This plate closes the outlet end of a small reversible gear pump and lies clamped between the pump body and a flat manifold. The pump stands in an oil bath. Places are (x, y) in mm from the point midway between the gears.
- Gear shafts end at (0, ±7.5). Oil leaking past them must return to the bath.
- The body's two port pockets, 11 mm wide, lie at (±10, 0). The manifold's galleries, 6.5 mm wide, lie at (±12, 0).
- Either port may hold 7.5 MPa while the other is near bath pressure. They must be sealed from each other, from the shaft ends and from the bath.
- A 4 mm return hole in the manifold at (0, 4.5) must also open to the bath.
- M5 screws pass at (±16, ±17.5), 4 mm dowels at (−8, ±23.5).
- Room: 65 mm across.
- Yearly quantity 300.

The manifold backs this plate over its whole face, so it hardly bends, and no shaft runs in it. A turned 7075 disc, 58 mm across and 10 thick, is enough and is quick to cut.

Toward the body, one milled groove follows a rounded diamond round both ports, a loop round the shaft ends, and two bars that part the ports. It is 2 mm wide and 1.55 deep, so a moulded seal 2 mm high is squeezed by 0.45 mm. One continuous seal does all the parting.

Toward the manifold, the two 5 mm ports have 12 mm seats for O-rings. A 2 mm drain at each shaft end opens into a slot 4 mm wide and 3 deep. The slot runs down to the rim and also passes over the manifold's return hole, so all three returns share one way to the bath. Dowel holes are reamed, as they align the stack.

The part in CadQuery (millimetres):

```python
"""Port cover."""

import math
import cadquery as cq

lead_in = 0.4


def mirrored(x, y):
    return [(x, y), (-x, y), (-x, -y), (x, -y)]


module = 1.5
teeth = 10
centres = module * teeth
pump_d = 58
plate_len = 10
plate_chamfer = 0.5
pump_y = centres / 2  # the drive gear lies this far below the origin, the idler as far above it
gear_places = [(0, -pump_y), (0, pump_y)]
pump_screws = mirrored(16, 17.5)
pump_pins = [(-8, 23.5), (-8, -23.5)]
pump_pin_d = 4
port_x = 12
port_d = 5
track_tips, track_radii, track_inner = (30, 22), (6, 11.5), 12  # centre lines of the shaped seal
seal_groove = 2
seal_groove_depth = 1.55
drain_slot, drain_slot_depth = 4, 3


def seal_track(width, z, depth):
    """The pump's shaped seal: a loop round the oil ways, one round the journals, and two bars that part A from B."""
    (x, y), (end_r, top_r) = track_tips, track_radii
    side = math.hypot(x, y)
    plane = cq.Workplane("XY", origin=(0, 0, z))

    def loop(grow):
        """The room inside the outer loop, its centre line moved outward by grow."""
        k = 1 + grow * side / (x * y)
        return (
            plane.polyline([(k * x, 0), (0, k * y), (-k * x, 0), (0, -k * y)])
            .close()
            .extrude(-depth)
            .edges("|Z").edges("<X or >X").fillet(end_r + grow)
            .edges("|Z").edges("<Y or >Y").fillet(top_r + grow)
        )

    def journals(d):
        return plane.slot2D(centres + d, d, 90).extrude(-depth)

    bar_len = 2 * (y + top_r - top_r * side / x)  # between the rounded tops of the loop
    return (
        loop(width / 2)
        .cut(loop(-width / 2))
        .union(plane.rect(width, bar_len).extrude(-depth))
        .union(journals(track_inner + width))
        .cut(journals(track_inner - width))
    )


cover = (
    cq.Workplane("XY")
    .circle(pump_d / 2)
    .extrude(plate_len)
    .faces("<Z or >Z")
    .edges()
    .chamfer(plate_chamfer)
)

# Ports A and B
cover = (
    cover.faces("<Z")
    .workplane(origin=(0, 0, 0))
    .pushPoints([(-port_x, 0), (port_x, 0)])
    .cboreHole(port_d, 12, 1.5)
)

# Screw holes, dowel holes and journal drains
cover = (
    cover.faces(">Z")
    .workplane(origin=(0, 0, plate_len))
    .pushPoints(pump_screws)
    .hole(5.5)
    .faces(">Z")
    .workplane(origin=(0, 0, plate_len))
    .pushPoints(pump_pins)
    .cskHole(pump_pin_d, pump_pin_d + 2 * lead_in, 90)
    .faces(">Z")
    .workplane(origin=(0, 0, plate_len))
    .pushPoints(gear_places)
    .hole(2)
)

cover = cover.cut(seal_track(seal_groove, plate_len, seal_groove_depth))

# joins the shaft-end drains and the manifold's return hole to the bath
drain = (
    cq.Workplane("XY")
    .center(0, -pump_d / 2)
    .slot2D(2 * (pump_y + pump_d / 2) + drain_slot, drain_slot, 90)
    .extrude(drain_slot_depth)
)

result = cover.cut(drain)
```
